Cover an indoor toy quadcopter's top and keep its propellers off walls. Heights are from the X-shaped circuit board's top, positions from its centre; its waists lie 11.4 mm out. Four 6.0 mm motor cans at ±18.5, ±18.5 end at 5.3 mm and must stay down when 36 N pulls a propeller off. The 34 mm propellers turn with hub undersides at 6.65 mm and tips at about 10.4 mm.

A charge socket, 4.25 mm wide and 3.5 mm high, opens toward +y at y = 10.4. A pressure sensor at (-6.2, 0.3) needs a 4 mm square foam block above it, top at 3.1 mm. Four 1.2 mm screws rise 15 mm out on the diagonals, to 3.3 mm; catch bars stand 5.9 mm outboard of the motors' axes, undersides at 0.85 mm. Room is 90 x 90 mm. Our moulder, who has no slides, makes 200,000 a year.

Shell, motor caps and guard are one PP injection moulding, so the guard needs no joints and flexes in a bump.

Each cap slides over its can with a 6.1 mm bore. Its roof lies at 5.35 mm, 0.05 above the can, and takes the pull. The cap's top at 6.05 mm leaves 0.6 mm under the hub.

The guard's rail, 1.2 mm thick, runs 21.2 mm from each motor axis. That clears the tips by 3.6 mm and measures 80.6 mm across. Two 1.1 mm struts per cap carry it, at least 4 mm below the blades. Ribs under the struts let the mould's parting climb from the rim to the rail.

Lugs reach 6.25 mm, so the bars catch 0.35 mm. Bosses have 0.95 mm pilots, 3.8 mm deep, which leaves 0.5 mm beyond the screws. A hood covers the socket, and a tapered nest grips the foam.

The part in FreeCAD (millimetres):

```python
"""Upper shell."""

import math
import FreeCAD as App
import Part
from FreeCAD import Vector

SPACING = 37
HALF = SPACING / 2
ARM = math.hypot(HALF, HALF)
BOARD_Z = 10.3
BOARD_T = 0.8
DECK_Z = BOARD_Z + BOARD_T
WALL = 0.75
DRAFT = 1
FINE_DRAFT = 0.6
SHUT_OFF_DRAFT = 3
WAIST = 11.4
WAIST_R = 17.9
WAIST_CENTRE = WAIST + WAIST_R
POD_R = 5.15
POD_BLEND = 1.2
CAN_D, CAN_L, CAN_EDGE = 6, 14, 0.4
MOTOR_FOOT_Z = 2.4
MOTOR_Z = MOTOR_FOOT_Z + CAN_L
CAP_BORE_D = 6.1
LEAD_IN = 0.3
CROWN, CROWN_R = 5.5, 105
ROLL, FULLNESS = 5.6, 2.7  # the top rolls over to the rim within this width, as a superellipse of this power
DOME_SECTIONS = (0, 3, 7, 12, 18, 24, 30, 36, 42, 48, 54)  # degrees about a waist's centre
DOME_POINTS = 12  # from the rim to the ridge
SHOULDER = [(POD_R, 0), (5.05, 1.6), (4.75, 2.7), (4.15, 3.55), (2.6, 4.6)]
SHOULDER_ROOM = [(POD_R - WALL, 0), (4.3, 1.5), (4.05, 2.35), (3.6, 3), (3.07, 3.5)]  # leads the can into the cap
CAP_R, CAP_H, CAP_EDGE, CAP_BLEND, CAP_HOLE_D = 4.15, 6.05, 1.2, 0.5, 4.4
CAP_PLAY = 0.05  # over the can's face, so that the rim comes down on the board first
STRUT_RIB_W, STRUT_RIB_R = 2.1, 5.45
LUG_ANGLE, LUG_R, LUG_H = 28, 6.25, 0.7
HOOD_W, HOOD_H, HOOD_FROM, HOOD_TO, HOOD_EDGE = 6.5, 5.3, 2, 11.5, 0.5
HOOD_NOTCH_W, HOOD_NOTCH_Y = 3, 9.6
TUNNEL_W = 5.1  # at the rim; its sides lean, since the mould's halves shut in its mouth
HOOD_RIB_L, HOOD_RIB_H, HOOD_RIB_Y = 9.4, 4.5, 10.3
NEST_W, NEST_TAPER, NEST_WALL, NEST_MOUTH, NEST_FLOOR = 4, 7, 0.7, 1.6, 3.1  # narrows inward to grip the barometer's foam
SCREW_D = 1.2
SCREW_AT = 15  # along each arm
PILOT_D, PILOT_L, BOSS_D = 0.95, 3.8, 2.5
RAIL_D, RAIL_H, LOBE_R, GUARD_WAIST = 1.2, 9.8, 21.2, 33.3
BEAD_D, BEAD_W, BEAD_PITCH = 1.8, 0.9, 3.5
PIP_D, PIP_H = 0.8, 0.05
STRUT_D, STRUT_H = 1.1, 4.1  # a push of about 2 N on the rail bends the struts for good
STRUT_SWEEP_R, STRUT_SWEEP, STRUT_BEND_R = 50, 9, 6
GUSSET_W, GUSSET_H, GUSSET_KNEE, GUSSET_END = 0.8, 5.5, 6.2, 8.6
WEB_W, WEB_OUT = 1, 0.2  # only where a strut meets the rail
SOCKET_L = 5.5
SOCKET_MOUTH_Y = 10.4
BARO_AT = (-6.2, 0.3)
UP = Vector(0, 0, 1)


def slope(degrees):
    return math.tan(math.radians(degrees))


def polar(radius, *angles):
    """Places on a circle, each with its x axis pointing outward."""
    turns = [App.Rotation(UP, angle) for angle in angles]
    return [App.Placement(turn.multVec(Vector(radius, 0, 0)), turn) for turn in turns]


def on_arms(radius):
    """Four places on the diagonals, each with its x axis pointing outward."""
    return polar(radius, 45, 135, 225, 315)


def placed(shape, places):
    """A copy of the shape at each place."""
    return [shape.transformed(place.toMatrix()) for place in places]


def above(shape, z):
    """What lies above a height."""
    return shape.cut(Part.makeBox(100, 100, 10, Vector(-50, -50, z - 10)))


def turned(*points, angle=360):
    """A solid of revolution about z from (radius, z) corners."""
    corners = [Vector(radius, 0, z) for radius, z in points]
    return Part.Face(Part.makePolygon([*corners, corners[0]])).revolve(Vector(), UP, angle)


def turned_curve(curve, *corners):
    """The same from a smooth curve and the corners that close it."""
    points = [Vector(radius, 0, z) for radius, z in curve]
    spline = Part.BSplineCurve()
    spline.interpolate(points)
    rest = Part.makePolygon([points[-1], *(Vector(radius, 0, z) for radius, z in corners), points[0]])
    return Part.Face(Part.Wire([spline.toShape(), *rest.Edges])).revolve(Vector(), UP, 360)


def tapered_box(length, width, height, taper, centre):
    """A block that stands on a centred rectangle and narrows away from it."""
    def outline(inset, rise):
        x, y = length / 2 - inset, width / 2 - inset
        corners = ((-x, -y), (x, -y), (x, y), (-x, y), (-x, -y))
        return Part.makePolygon([centre + Vector(u, v, rise) for u, v in corners])

    return Part.makeLoft([outline(0, 0), outline(abs(height) * slope(taper), height)], True, True)


def plate(edges, width):
    """A plate from a closed profile in the xz plane, centred on that plane."""
    face = Part.Face(Part.Wire(edges))
    return face.translated(Vector(0, -width / 2, 0)).extrude(Vector(0, width, 0))


def shared_edges(part, first, second):
    """The edges at which a face of the first kind meets one of the second."""
    others = [edge for face in part.Faces if isinstance(face.Surface, second) for edge in face.Edges]
    return [edge for face in part.Faces if isinstance(face.Surface, first) for edge in face.Edges
            if any(edge.isSame(other) for other in others)]


def dome_height(point, inset):
    """A spherical crown that rolls over into the four waists."""
    def roll(x, y):
        gaps = (math.hypot(x, y - WAIST_CENTRE), math.hypot(x - WAIST_CENTRE, y))
        parts = (min((gap - WAIST_R - inset) / (ROLL - inset), 1) for gap in gaps)
        return math.prod((1 - (1 - part) ** FULLNESS) ** (1 / FULLNESS) for part in parts)

    radius = math.hypot(point.x, point.y)
    ridge = radius / math.sqrt(2)
    return (CROWN - inset - radius ** 2 / (2 * CROWN_R)) * roll(point.x, point.y) / roll(ridge, ridge)


def evenly_spaced(points, count):
    """Points at equal distances along a polyline, with both its ends."""
    along = [0]
    for one, other in zip(points, points[1:]):
        along.append(along[-1] + (other - one).Length)
    spots = []
    for k in range(count):
        goal = along[-1] * k / (count - 1)
        i = next((i for i in range(1, len(points) - 1) if along[i] >= goal), len(points) - 1)
        part = (goal - along[i - 1]) / (along[i] - along[i - 1])
        spots.append(points[i - 1] + (points[i] - points[i - 1]) * part)
    return spots


def dome_section(angle, inset):
    """A section square to the waist, from 1 below the rim up to the arm's ridge."""
    way = Vector(math.sin(math.radians(angle)), -math.cos(math.radians(angle)), 0)
    rim = Vector(0, WAIST_CENTRE, 0) + way * (WAIST_R + inset)
    span = WAIST_CENTRE / (way.x - way.y) - WAIST_R - inset
    lean = UP + way * slope(2 * DRAFT)
    flank = [rim + way * (span * (k / 60) ** 3) for k in range(2, 61)]
    fine = [rim - lean, rim, *(spot + UP * dome_height(spot, inset) for spot in flank)]
    ridge = fine[-1]
    keel = Vector(ridge.x, ridge.y, -1)
    curve = Part.BSplineCurve()
    curve.interpolate(
        Points=evenly_spaced(fine, DOME_POINTS + 1),
        Parameters=[float(k) for k in range(DOME_POINTS + 1)],
        InitialTangent=lean,
        FinalTangent=(fine[-1] - fine[-2]).normalize(),
    )
    return Part.Wire([curve.toShape(), Part.makeLine(ridge, keel), Part.makeLine(keel, rim - lean)])


def dome(inset):
    """The domed X: one eighth is lofted, then mirrored into the whole."""
    eighth = Part.makeLoft([dome_section(angle, inset) for angle in DOME_SECTIONS], True, False, False, 8)
    faces = [face for face in eighth.Faces if 0.01 < face.CenterOfMass.x < face.CenterOfMass.y - 0.01]
    for normal in (Vector(1, -1, 0), Vector(1, 0, 0), Vector(0, 1, 0)):
        faces += [face.mirror(Vector(), normal) for face in faces]
    skin = Part.makeCompound(faces)
    skin.sewShape()
    whole = Part.makeSolid(skin)
    if not whole.isValid():
        whole.fix(1e-7, 1e-7, 1e-7)
    return above(whole, -0.5)


def upper_skin():
    pod = turned_curve([(POD_R + 0.03, -1), *SHOULDER], (0, SHOULDER[-1][1]), (0, -1))
    skin = above(dome(0).multiFuse(placed(pod, on_arms(ARM))), -0.4)
    skin = skin.makeFillet(POD_BLEND, shared_edges(skin, Part.BSplineSurface, Part.SurfaceOfRevolution))
    skin = skin.multiFuse(placed(motor_cap(), on_arms(ARM)))
    skin = skin.makeFillet(CAP_BLEND, shared_edges(skin, Part.Cone, (Part.BSplineSurface, Part.SurfaceOfRevolution)))
    skin = above(skin, 0)
    # lugs for the catch bars
    lug = turned((POD_R - WALL / 2, 0), (LUG_R, 0), (LUG_R, LUG_H), (POD_R - WALL / 2, LUG_H), angle=LUG_ANGLE)
    lugs = placed(lug.rotated(Vector(), UP, -LUG_ANGLE / 2), on_arms(ARM))
    return skin.multiFuse([*lugs, hood(), guard()]).removeSplitter()


def motor_cap():
    """Its roof lies over the can's face and holds the motor down."""
    cap = Part.makeCone(CAP_R, CAP_R - CAP_H * slope(FINE_DRAFT), CAP_H)
    return cap.makeFillet(CAP_EDGE, [edge for edge in cap.Edges if edge.CenterOfMass.z > CAP_H - 0.01])


def slot(length, width, centre):
    """The outline of a slot along x."""
    r = width / 2
    end = length / 2 - r
    a, b, c, d, e, f = (centre + Vector(x, y, 0) for x, y in (
        (-end, -r), (end, -r), (end + r, 0), (end, r), (-end, r), (-end - r, 0)))
    curves = (Part.LineSegment(a, b), Part.Arc(b, c, d), Part.LineSegment(d, e), Part.Arc(e, f, a))
    return Part.Wire([curve.toShape() for curve in curves])


def hood():
    """Stands over the charge socket, with a rib at each side; the gap round the socket vents the barometer."""
    part = tapered_box(HOOD_W, HOOD_TO - HOOD_FROM, HOOD_H, FINE_DRAFT, Vector(0, (HOOD_FROM + HOOD_TO) / 2, 0))
    part = part.makeFillet(HOOD_EDGE, [
        edge for edge in part.Edges if edge.CenterOfMass.z > HOOD_H - 0.01 and edge.Length > HOOD_W])
    inset = HOOD_RIB_H / 2 * slope(DRAFT)
    rib = Part.makeLoft([
        slot(HOOD_RIB_L, WALL + 0.1, Vector(0, HOOD_RIB_Y, HOOD_RIB_H / 2)),
        slot(HOOD_RIB_L - 2 * inset, WALL + 0.1 - 2 * inset, Vector(0, HOOD_RIB_Y, HOOD_RIB_H)),
    ], True, True)
    return part.fuse(rib)


def rounded_square(width, radius, z):
    side = width / 2
    core = side - radius
    bulge = core + radius / math.sqrt(2)
    edges = []
    for angle in range(0, 360, 90):
        turn = App.Rotation(UP, angle)
        a, b, c, d = (turn.multVec(Vector(x, y, z)) for x, y in (
            (-core, -side), (core, -side), (bulge, -bulge), (side, -core)))
        edges += [Part.LineSegment(a, b).toShape(), Part.Arc(b, c, d).toShape()]
    return Part.Wire(edges)


def foam_nest():
    """A square wall that hangs from the roof over the barometer, with crossed ribs for a floor."""
    window = (NEST_W - NEST_WALL) / 2 - LEAD_IN
    spread = (CROWN - NEST_MOUTH) * slope(DRAFT)
    nest = Part.makeLoft([
        rounded_square(NEST_W + 2 * NEST_WALL, NEST_WALL, NEST_MOUTH),
        rounded_square(NEST_W + 2 * NEST_WALL + 2 * spread, NEST_WALL + spread, CROWN),
    ], True, True)
    nest = nest.cut(tapered_box(NEST_W, NEST_W, NEST_FLOOR - NEST_MOUTH, NEST_TAPER, Vector(0, 0, NEST_MOUTH)))
    nest = nest.makeChamfer(LEAD_IN / 2, [
        edge for edge in nest.Edges
        if edge.CenterOfMass.z < NEST_MOUTH + 0.01
        and math.hypot(edge.CenterOfMass.x, edge.CenterOfMass.y) < NEST_W / 2 + 0.1])
    at = (window + NEST_WALL) / 2
    return nest.cut([
        tapered_box(window, window, CROWN - NEST_FLOOR, DRAFT, Vector(x, y, NEST_FLOOR))
        for x in (-at, at) for y in (-at, at)])


def upper_room():
    bore, hole, roof, top = CAP_BORE_D / 2, CAP_HOLE_D / 2, MOTOR_Z - DECK_Z + CAP_PLAY, CAP_H + 0.2
    corner = CAN_EDGE / 2
    pod = turned_curve(SHOULDER_ROOM, (bore, roof - corner), (bore - corner, roof), (hole, roof), (hole - (top - roof) * slope(DRAFT), top), (0, top), (0, 0))
    room = above(dome(WALL).multiFuse(placed(pod, on_arms(ARM))), 0)
    room = room.cut(foam_nest().translated(Vector(*BARO_AT, 0)))
    # screw bosses with their pilot holes
    boss = Part.makeCone(BOSS_D / 2, BOSS_D / 2 + CROWN * slope(DRAFT), CROWN)
    room = room.cut(placed(boss, on_arms(SCREW_AT)))
    pilot = turned((0, 0), (SCREW_D / 2, 0), (PILOT_D / 2, LEAD_IN), (PILOT_D / 2, PILOT_L), (0, PILOT_L))
    room = room.multiFuse(placed(pilot, on_arms(SCREW_AT)))
    # the socket's tunnel, and the notch for the plug's key
    tunnel_l = SOCKET_L + 2.5
    tunnel = tapered_box(TUNNEL_W, tunnel_l, HOOD_H - WALL - 0.1, SHUT_OFF_DRAFT, Vector(0, SOCKET_MOUTH_Y - SOCKET_L - 0.3 + tunnel_l / 2, 0))
    notch_l = HOOD_TO - HOOD_NOTCH_Y + 0.5
    notch = tapered_box(HOOD_NOTCH_W, notch_l, -2 * WALL, -SHUT_OFF_DRAFT, Vector(0, HOOD_NOTCH_Y + notch_l / 2, HOOD_H + 0.2))
    return room.multiFuse([tunnel, notch])


def strut_line(start):
    """A strut's centre line in the xz plane: level from the cap, a gentle sweep, then a bend up into the rail."""
    sweep = math.radians(STRUT_SWEEP)
    end = math.acos(math.cos(sweep) - (RAIL_H - STRUT_H - STRUT_SWEEP_R * (1 - math.cos(sweep))) / STRUT_BEND_R)
    level_to = LOBE_R - STRUT_SWEEP_R * math.sin(sweep) - STRUT_BEND_R * (math.sin(end) - math.sin(sweep))

    def spoke(angle):
        return Vector(math.sin(angle), 0, -math.cos(angle))

    def arc(centre, radius, first, last):
        return Part.Arc(*(centre + spoke(angle) * radius for angle in (first, (first + last) / 2, last))).toShape()

    level = Part.makeLine(Vector(start, 0, STRUT_H), Vector(level_to, 0, STRUT_H))
    rise_centre = Vector(level_to, 0, STRUT_H + STRUT_SWEEP_R)
    bend_centre = rise_centre + spoke(sweep) * (STRUT_SWEEP_R - STRUT_BEND_R)
    return [level, arc(rise_centre, STRUT_SWEEP_R, 0, sweep), arc(bend_centre, STRUT_BEND_R, sweep, end)]


def strut():
    start = CAP_R - WALL
    lean = STRUT_H * slope(SHUT_OFF_DRAFT)
    line = strut_line(start)
    circle = Part.Circle(Vector(start, 0, STRUT_H), Vector(-1, 0, 0), STRUT_D / 2)
    rod = Part.Wire(line).makePipeShell([Part.Wire([circle.toShape()])], True, False)
    # the rib on which the strut stands; the mould's parting climbs along its edges
    outlines = []
    for z, reach, width in ((0, STRUT_RIB_R, STRUT_RIB_W), (STRUT_H, STRUT_RIB_R + lean, STRUT_RIB_W - 2 * lean)):
        near, side = CAN_D / 2, width / 2
        corners = ((near, -side), (reach, -side), (reach, side), (near, side), (near, -side))
        outlines.append(Part.makePolygon([Vector(x, y, z) for x, y in corners]))
    rib = Part.makeLoft(outlines, True, True)
    # a web fills the corner under the rail, so that the mould can leave it
    bend = line[-1]
    low, high = bend.Vertexes[0].Point, bend.Vertexes[-1].Point
    web = plate([bend, *Part.makePolygon([high, Vector(low.x, 0, RAIL_H), low]).Edges], WEB_W)
    edge = LOBE_R - RAIL_D / 2 - WEB_OUT
    corners = (
        (edge - RAIL_H * slope(SHUT_OFF_DRAFT), 0), (LOBE_R + 1, 0),
        (LOBE_R + 1, RAIL_H + 1), (edge + slope(SHUT_OFF_DRAFT), RAIL_H + 1),
        (edge - RAIL_H * slope(SHUT_OFF_DRAFT), 0))
    web = web.common(plate(Part.makePolygon([Vector(x, 0, z) for x, z in corners]).Edges, 2 * WEB_W))
    return rod.multiFuse([gusset(start), rib, web])


def gusset(start):
    first = Vector(start, 0, GUSSET_H + 0.15)
    knee = Vector(GUSSET_KNEE, 0, GUSSET_H - 0.1)
    end = Vector(GUSSET_END, 0, STRUT_H)
    # the arc leaves the knee along the top line
    chord = end - knee
    half = chord.Length / 2
    chord.normalize()
    way = (knee - first).normalize() + chord
    middle = knee + way * (half / way.dot(chord))
    part = plate([
        Part.makeLine(first, knee),
        Part.Arc(knee, middle, end).toShape(),
        Part.makeLine(end, Vector(start, 0, STRUT_H)),
        Part.makeLine(Vector(start, 0, STRUT_H), first),
    ], GUSSET_W)
    return part.makeFillet(GUSSET_W / 2 - 0.1, [
        edge for edge in part.Edges
        if abs(edge.CenterOfMass.y) > GUSSET_W / 2 - 0.01
        and edge.CenterOfMass.z > STRUT_H + 0.1 and edge.CenterOfMass.x > start + 0.1])


def waist_radius():
    """Of the hollow arc that joins two lobes of the rail."""
    rise = GUARD_WAIST - HALF
    return (HALF ** 2 + rise ** 2 - LOBE_R ** 2) / (2 * (LOBE_R - rise))


def rail():
    hollow = waist_radius()
    centre = Vector(0, GUARD_WAIST + hollow, 0)
    lobe_centre = Vector(HALF, HALF, 0)
    meet = math.degrees(math.asin(HALF / (hollow + LOBE_R)))  # half the angle of a waist's arc
    waist = Part.makeTorus(hollow, RAIL_D / 2, centre, UP, 0, 360, 2 * meet).rotated(centre, UP, -90 - meet)
    lobe = Part.makeTorus(LOBE_R, RAIL_D / 2, lobe_centre, UP, 0, 360, 90 + 2 * meet).rotated(lobe_centre, UP, -meet)
    arcs = [arc.rotated(Vector(), UP, turn) for turn in range(0, 360, 90) for arc in (waist, lobe)]
    ring = arcs[0].multiFuse(arcs[1:])
    # two beads at each waist, and a pip on each lobe, over its gate
    spread = math.degrees(BEAD_PITCH / 2 / hollow)
    beads = placed(bead(), [
        outer * inner for outer in polar(centre.y, 0, 90, 180, 270) for inner in polar(hollow, 180 - spread, 180 + spread)])
    pips = placed(Part.makeCylinder(PIP_D / 2, RAIL_D / 2 + PIP_H), on_arms(ARM + LOBE_R))
    return ring.multiFuse(beads + pips)


def bead():
    part = Part.makeCylinder(BEAD_D / 2, BEAD_W, Vector(0, -BEAD_W / 2, 0), Vector(0, 1, 0))
    return part.makeFillet(BEAD_W / 2 - 0.1, [edge for edge in part.Edges if isinstance(edge.Curve, Part.Circle)])


def guard():
    struts = placed(strut(), [arm * turn for arm in on_arms(ARM) for turn in polar(0, -45, 45)])
    return rail().translated(Vector(0, 0, RAIL_H)).multiFuse(struts)


result = upper_skin().cut(upper_room())
Part.show(result)
```
